In a floor scrubber the front of the plastic clean-water tank must be held up over the pump and the water valve.

- Datum: the top of the 6.35 mm chassis plate, with x from the machine's front and y from its centreline.
- The tank's flat underside is 171.7 mm up. It reaches from x = 155 to 309 and to y = 266 each side, and has two M6 inserts at x = 250, y = ±100.
- The plate has M6 threads at x = 222 and 278, y = ±240, and ends at y = 266.
- Pump and valve stand between, up to 62 mm high and out to y = 212. They must be fitted first.
- The tank's share on this support is up to 400 N, when full.
- Leaks and splashes are likely.

Yearly need: 300.

With pump and valve in the middle, the support has to be a bridge. I bend it from one strip of 2.28 mm S235, 84 mm wide: a top, two legs, and a foot turned outward on each side. Turned outward, the feet leave the space below free and their screws can be reached from the sides.

The legs are 444 mm apart outside and 439 mm inside, which leaves nearly 8 mm beside the pump. The feet are 32 mm wide and end 12 mm inside the plate's edge.

If 400 N lie evenly on the top and the legs hold its ends, the moment is 400 x 0.44 / 12 = 14.7 N m. The section has 84 x 2.28² / 6 = 73 mm³, so the stress is about 200 MPa, under the 235 MPa yield. The margin is small, and a full tank should be tried on rough floors.

All six holes are 6.6 mm, cut flat before bending. Paint keeps rust off.

CAD program (FreeCAD, mm):

```python
"""Tank saddle. A bridge with a foot turned out on each side.

x and y are as in the brief, but z is measured from the floor: the top of the chassis plate is at z = 211.35.
"""

import FreeCAD as App
import Part
from FreeCAD import Vector

SIDES = (-1, 1)  # left, right
PLATE = 6.35
THIN = 2.28
BEND_R = 2.5
CLEAR = {6: 6.6}
CLEAN_LOW = 383
CHASSIS_Z = 205
CHASSIS_TOP = CHASSIS_Z + PLATE
SADDLE_X, SADDLE_Y, FOOT = (208, 292), 222, 32
PUMP_AT = (250, -130)

ABOVE = Vector(0, 0, 1)
BELOW = Vector(0, 0, -1)
# The place of a screw: where its head bears, and the way that it comes out.
SADDLE_SCREWS = [(Vector(x, s * (SADDLE_Y + 18), CHASSIS_TOP + THIN), ABOVE) for s in SIDES for x in (SADDLE_X[0] + 14, SADDLE_X[1] - 14)]
CLEAN_TANK_SCREWS = [(Vector(PUMP_AT[0], s * 100, CLEAN_LOW - THIN), BELOW) for s in SIDES]


def outline(x, corners):
    """A polygon of (y, z, radius) corners in the plane at x; its rounded corners are square."""
    points = [Vector(x, y, z) for y, z, radius in corners]
    bends = []
    for i, point in enumerate(points):
        radius = corners[i][2]
        back = (points[i - 1] - point).normalize()
        ahead = (points[(i + 1) % len(points)] - point).normalize()
        middle = point + (back + ahead) * (radius * (1 - 0.5 ** 0.5))
        bends.append((point + back * radius, middle, point + ahead * radius))
    edges = []
    for i, (start, middle, end) in enumerate(bends):
        edges.append(Part.LineSegment(bends[i - 1][2], start).toShape())
        if corners[i][2]:
            edges.append(Part.Arc(start, middle, end).toShape())
    return Part.Face(Part.Wire(edges))


def mirrored(half):
    """The corners of one half, and their mirror images in y."""
    return half + [(-y, z, radius) for y, z, radius in reversed(half)]


def drill(shape, places, diameter, depth=12, start=1):
    """Holes under the places, begun a little outside."""
    holes = [Part.makeCylinder(diameter / 2, depth + start, point + outward * start, outward * -1) for point, outward in places]
    return shape.cut(holes)


half = [
    (SADDLE_Y, CLEAN_LOW, BEND_R + THIN),
    (SADDLE_Y, CHASSIS_TOP + THIN, BEND_R),
    (SADDLE_Y + FOOT, CHASSIS_TOP + THIN, 0),
    (SADDLE_Y + FOOT, CHASSIS_TOP, 0),
    (SADDLE_Y - THIN, CHASSIS_TOP, BEND_R + THIN),
    (SADDLE_Y - THIN, CLEAN_LOW - THIN, BEND_R),
]
saddle = outline(SADDLE_X[0], mirrored(half)).extrude(Vector(SADDLE_X[1] - SADDLE_X[0], 0, 0))
saddle = drill(saddle, SADDLE_SCREWS + CLEAN_TANK_SCREWS, CLEAR[6])

result = saddle
Part.show(result)
```
